With this knob a gloved user pulls back a spring-loaded pin to release a hose. It moves 6 mm outward and snaps back when let go.

Datum is the outer end face of the fixed body that the pin slides in:

- The body is a 14 mm barrel, zinc plated. A 19 mm hexagon begins 15.5 mm inward from the datum.
- The pin's stem is 4.9 mm across, flush with the datum when locked, and has an M3 thread 7.5 mm deep.
- The knob's landing on the barrel's end sets the pin's locked position.

The spring pulls back with 15.5 N when locked and 30 N at full travel. Expect slurry, wet hands and falls onto the knob. One goes on each of 8,000 units a year.

Falls and repeated snapping against a steel barrel ask for metal. The knob is turned from free-cutting steel 11SMnPb30, tumbled and zinc plated.

It is a cap over the barrel. The 14.25 mm bore leaves 0.25 mm of play for plating and dirt. The bore's floor lands on the barrel's end and so sets the locked position. The skirt stops 0.5 mm short of the hexagon, so it can't land there first. At full travel 9 mm of skirt still covers the barrel and keeps slurry off the sliding stem.

For the fingers, a 24 mm head stands 3.25 mm beyond the 17.5 mm skirt all round. Its edges are chamfered and the face is slightly crowned.

A countersunk M3 screw goes through the 4 mm floor into the pin, with its head flush in the face.

The model, in CadQuery:

```python
"""Knob. z points outward along the pin; the datum, the barrel's outer end face, is at z = 21.5."""

import cadquery as cq

HEX_H = 6
KNOB_D = 24
SKIRT_D = 17.5
KNOB_END = 25.5
BARREL_END = 21.5

KNOB_BORE, KNOB_HOLE, KNOB_SINK = 14.25, 3.4, 6.8
KNOB_PROFILE = [(SKIRT_D, HEX_H + 0.5), (SKIRT_D, KNOB_END - 3), (KNOB_D - 0.8, KNOB_END - 3), (KNOB_D, KNOB_END - 2.6),
                (KNOB_D, KNOB_END - 1.2), (KNOB_D - 1, KNOB_END - 0.7), (10, KNOB_END)]

bore = cq.Workplane("XY", origin=(0, 0, HEX_H)).circle(KNOB_BORE / 2).extrude(BARREL_END - HEX_H)

result = (
    cq.Workplane("XZ")
    .polyline([(0, HEX_H + 0.5), *[(d / 2, z) for d, z in KNOB_PROFILE], (0, KNOB_END)])
    .close()
    .revolve(360, (0, 0, 0), (0, 1, 0))
    .cut(bore)
    .faces(">Z")
    .workplane()
    .cskHole(KNOB_HOLE, KNOB_SINK, 90)
)
```
